- Horizontal wall in an air-shower cabinet: blower suction below, pressurised air above, up to 750 Pa apart.
- Datum: middle of the cabinet's plan, on the top face. x points away from the chamber, y toward the door-hinge end.
- Cabinet walls inside: x = -223.8 and 222.6, y = ±498.8.
- Two posts, 40 in x by 60 in y, fill the corners at x = -223.8.
- An upright wall stands on top along x = 65 over the full length.
- A square air duct, 100 outside and 96 inside, comes up from below at (139, -50).
- Cable glands: M16 at (-59, -420), M12 at (-115, -429).
- Four cable brackets hang underneath, feet at x = -37 to -17, y = 65, -75, -215 and -355.
- Indoor air; joints are sealed afterwards.
- 240 a year.

This is a lid under light pressure that has to meet four walls and two posts, so I make it a folded tray in 1.2 mm DC01, laser cut and powder-coated after welding.

The widest free strip runs from the chamber wall to the upright wall, 289 mm. As a simple beam at 750 Pa it sees 0.00075 x 289²/8 = 7.8 N mm per mm of width, or 33 MPa. It needs no ribs.

Flanges 20 deep run along the four straight sides and give the walls something to weld to. They point down, so the top stays flat for the upright wall and the sealant. The two post corners are plain notches without flanges.

The duct opening is 92 square. That leaves a 2 mm lip inside the duct's bore, and the duct's end lies wholly against sheet for welding. The gland holes are 16.5 and 12.5.

The model, in OpenSCAD:

```openscad
// Bulkhead. Parts the suction room from the plenums

$fn = 96;

WIDTH = 1700;
DEPTH = 1000;
CABINET_W = 450;
WALL_X = WIDTH / 2 - CABINET_W;  // the chamber's wall
CABINET_X = WALL_X + CABINET_W / 2;
END_Y = DEPTH / 2;
SKIN = 1.2;
PLATE = 2;
COLUMN_W = 40;
COLUMN_D = 60;
FLANGE = 20;
MOTOR_GLAND = [-59, -420];
SENSOR_GLAND = [-115, -429];
MOTOR_GLAND_HOLE = 16.5;
SENSOR_GLAND_HOLE = 12.5;
BLOWER_X = 630;
SCROLL_W = 96;
SCROLL_TOP = 120;  // radius of the spiral at its top
SCROLL_GROWTH = 20;  // its growth in a quarter turn
TONGUE_X = 88;
OUTLET_W = SCROLL_TOP + 3 * SCROLL_GROWTH - TONGUE_X;
OUTLET_X = TONGUE_X + OUTLET_W / 2;
DUCT_AT = [BLOWER_X + OUTLET_X - CABINET_X, -PLATE - SCROLL_W / 2];

// Holes at places on the XY plane, right through the sheet.
module drill(places, diameter) {
    for (place = places)
        translate(place) cylinder(d = diameter, h = 4 * SKIN, center = true);
}

// A rectangular opening, so deep to each side of the XY plane.
module cut_out(width, height, depth = 10, corner = 0) {
    linear_extrude(2 * depth, center = true)
        offset(r = corner)
            square([width - 2 * corner, height - 2 * corner], center = true);
}

function arc(radius, centre, from, to, steps = $fn / 4) =
    [for (k = [0 : steps])
        let (a = from + (to - from) * k / steps)
        centre + radius * [cos(a), sin(a)]];

// Section of a flange folded up from the flat, with an inside radius of one gauge.
module folded(depth, gauge) {
    bend = [0, 2 * gauge];
    polygon(concat(
        [[-gauge, 0]],
        arc(2 * gauge, bend, -90, 0),
        [[2 * gauge, depth], [gauge, depth]],
        arc(gauge, bend, 0, -90),
        [[-gauge, gauge]]
    ));
}

// A flat on z = 0 with a flange folded up beyond each of its edges in folds (anticlockwise, from and to).
module flanged(corners, folds, depth, gauge) {
    linear_extrude(gauge) polygon(corners);
    for (fold = folds) {
        along = fold[1] - fold[0];
        translate(fold[1])
            rotate([0, 0, atan2(along.y, along.x) - 90])
                rotate([90, 0, 0])
                    linear_extrude(norm(along)) folded(depth, gauge);
    }
}

// A tray that fills the cabinet's plan, notched round the two columns.
module deck() {
    inner = 3 * SKIN - CABINET_W / 2;
    outer = CABINET_W / 2 - 4 * SKIN;
    end = END_Y - 3 * SKIN;
    notch_x = SKIN + COLUMN_W - CABINET_W / 2;
    notch_y = END_Y - SKIN - COLUMN_D;
    half = [[inner, -notch_y], [notch_x, -notch_y], [notch_x, -end], [outer, -end]];
    corners = concat(half, [for (k = [3 : -1 : 0]) [half[k].x, -half[k].y]]);
    flanged(corners, [for (k = [2, 3, 4, 7]) [corners[k], corners[(k + 1) % 8]]], FLANGE, SKIN);
}

module bulkhead() {
    difference() {
        rotate([180, 0, 0]) deck();
        translate(DUCT_AT) cut_out(OUTLET_W, OUTLET_W, corner = 2);
        drill([MOTOR_GLAND], MOTOR_GLAND_HOLE);
        drill([SENSOR_GLAND], SENSOR_GLAND_HOLE);
    }
}

bulkhead();
```
